Grounds a cast network plug to the metal cage around it. Datum, mm: x forward from the plug's stop, y from middle, z from body underside.

- Cage opening 14.0 × 8.95. Contacts 14.3 to 14.55 across when free, within 10 of the stop, pressing with 4 to 9 N a side.
- Seat on the plug: 13.15 × 8.15, corners R0.6, x 1.7 to 8.8, sunk 0.2 below the body. From the stop to x 1.7 it is 0.5 deeper.
- Two pegs on top, 1.6 × 0.7 × 0.2 high, at x 7, y ±3.55.
- Underneath, a hollow 3.2 wide and 0.45 deep, x 5.3 to 8.9, y 0.
- Keep clear underneath: |y| below 2.7 from x 1.9 to 5.25, for the latch.
- Fitted round the closed plug; it must not work loose over repeated insertions.
- 0 to 70 °C; 600,000 a year.

Contacts that spring on all four sides, in a recess only 0.2 mm deep, call for thin hard strip: stainless 301, 0.15 mm thick. A progressive die blanks it, and it is bent to a U. The two flaps are folded under the plug after fitting and welded where they lap by 1.6 mm, over the hollow, so the weld stays off the casting.

The band lies from x 5.8 to 8.7. Slots over the pegs stop it sliding, and reliefs at the upper corners ease the bends.

Eighteen fingers point toward the stop: six on top, four on each side and two on each flap, which leaves the latch free. They crest at x 1.4 and stand 14.5 mm across, so the cage presses each side finger in by 0.25 mm. The tips turn inward and can sink into the deeper step. I estimate about 5 N a side, still to be measured.

CAD program (CadQuery, mm):

```python
"""EMI collar. Its two flaps hang straight down until they are folded under the shell, lapped and welded."""

from math import atan2, cos, pi, sin
import cadquery as cq

WIDE = 13.55
HIGH = 8.55
PLAY = 0.1
COLLAR_END, COLLAR_SINK = 8.8, 0.2
COLLAR_T, COLLAR_R, BAND_FROM, SLIT = 0.15, 0.6, 5.8, 0.3
LAP = 1.6
CREST_X, CREST_H, TIP_X, TIP_H, FINGER_R = 1.4, 0.55, 0.35, 0.25, 1
TOP_FINGERS, SIDE_FINGERS = (6, 2.05, 4.8, 4.1), (4, 1.8, 4.4, 5.5)  # count, pitch, root, end of the slits
UNDER_FINGERS, UNDER_Y = (2, 1.7, *SIDE_FINGERS[2:]), 4.4
PEG_X, PEG_Y, PEG_L, PEG_W, CORNER_HOLE = 7, 3.55, 1.6, 0.7, 0.7
BAND_TO, BAND_W, BAND_H = COLLAR_END - PLAY, WIDE - 2 * COLLAR_SINK, HIGH - 2 * COLLAR_SINK
BAND_TOP, BAND_SIDE, BAND_FLAP = BAND_W / 2 - COLLAR_R, BAND_H - 2 * COLLAR_R, (BAND_W + LAP) / 2 - COLLAR_R


def strip(points, t, r):
    """The section of a bent strip of thickness t and inside radius r, about its middle line."""
    angles = [atan2(y1 - y0, x1 - x0) for (x0, y0), (x1, y1) in zip(points, points[1:])]
    left, right, bends = [], [], []
    for (x, y), a, b in zip(points, angles[:1] + angles, angles + angles[-1:]):
        reach = t / 2 / cos((b - a) / 2)
        dx, dy = -reach * sin((a + b) / 2), reach * cos((a + b) / 2)
        left.append((x + dx, y + dy))
        right.append((x - dx, y - dy))
        if a != b:
            bends.append((left[-1], r if b > a else r + t))
            bends.append((right[-1], r + t if b > a else r))
    sketch = cq.Sketch().polygon([*right, *left[::-1], right[0]])
    for (x, y), radius in bends:
        sketch = sketch.reset().vertices(cq.selectors.NearestToPointSelector((x, y, 0))).fillet(radius)
    return sketch.reset()


def fingers(count, pitch, root, slit_end):
    """A row of fingers that spring up from the XY plane."""
    section = strip([(TIP_X, TIP_H), (CREST_X, CREST_H), (root, 0), (BAND_TO, 0)], COLLAR_T, FINGER_R)
    slits = cq.Workplane("XY").rarray(1, pitch, 1, count - 1).slot2D(2 * slit_end, SLIT).extrude(1, both=True)
    return cq.Workplane("XZ").placeSketch(section).extrude((count * pitch - SLIT) / 2, both=True).cut(slits)


folded = True

corner = COLLAR_R + COLLAR_T / 2
top_z, side_y = HIGH - COLLAR_SINK + COLLAR_T / 2, BAND_TOP + corner
side_end = top_z - corner - BAND_SIDE
if folded:
    under_z = side_end - corner
    flap = [(BAND_TOP - BAND_FLAP, under_z), (side_y, under_z)]
    under_at, fold = (0, UNDER_Y, under_z), 180
else:
    flap_z = side_end - corner * pi / 2
    flap = [(side_y, flap_z - BAND_FLAP)]
    under_at, fold = (0, side_y, flap_z - (BAND_TOP - UNDER_Y)), 90

band = strip([*flap, (side_y, top_z), (0, top_z)], COLLAR_T, COLLAR_R)
part = cq.Workplane("YZ", origin=(BAND_FROM, 0, 0)).placeSketch(band).extrude(BAND_TO - BAND_FROM)
for at, angle, row in (
    ((0, side_y, side_end + BAND_SIDE / 2), 90, SIDE_FINGERS),
    (under_at, fold, UNDER_FINGERS),
):
    part = part.union(fingers(*row).rotate((0, 0, 0), (1, 0, 0), -angle).translate(at))
part = part.union(part.mirror("XZ"))
part = part.union(fingers(*TOP_FINGERS).translate((0, 0, top_z)))
if folded:
    part = part.union(
        cq.Workplane("XY", origin=((BAND_FROM + BAND_TO) / 2, 0, COLLAR_SINK))
        .box(BAND_TO - BAND_FROM, LAP, COLLAR_T, centered=(True, True, False))
    )

peg_holes = (
    cq.Workplane("XY", origin=(PEG_X, 0, HIGH))
    .rarray(1, 2 * PEG_Y, 1, 2)
    .slot2D(PEG_L + 2 * PLAY, PEG_W + 2 * PLAY)
    .extrude(-COLLAR_SINK - COLLAR_R)
)
corner_holes = (
    cq.Workplane("XY", origin=((BAND_FROM + BAND_TO) / 2, 0, HIGH))
    .rarray(1, 2 * BAND_TOP + 1, 1, 2)
    .rect(CORNER_HOLE, 1)
    .extrude(-COLLAR_SINK - COLLAR_R)
)

result = part.cut(peg_holes).cut(corner_holes)
```
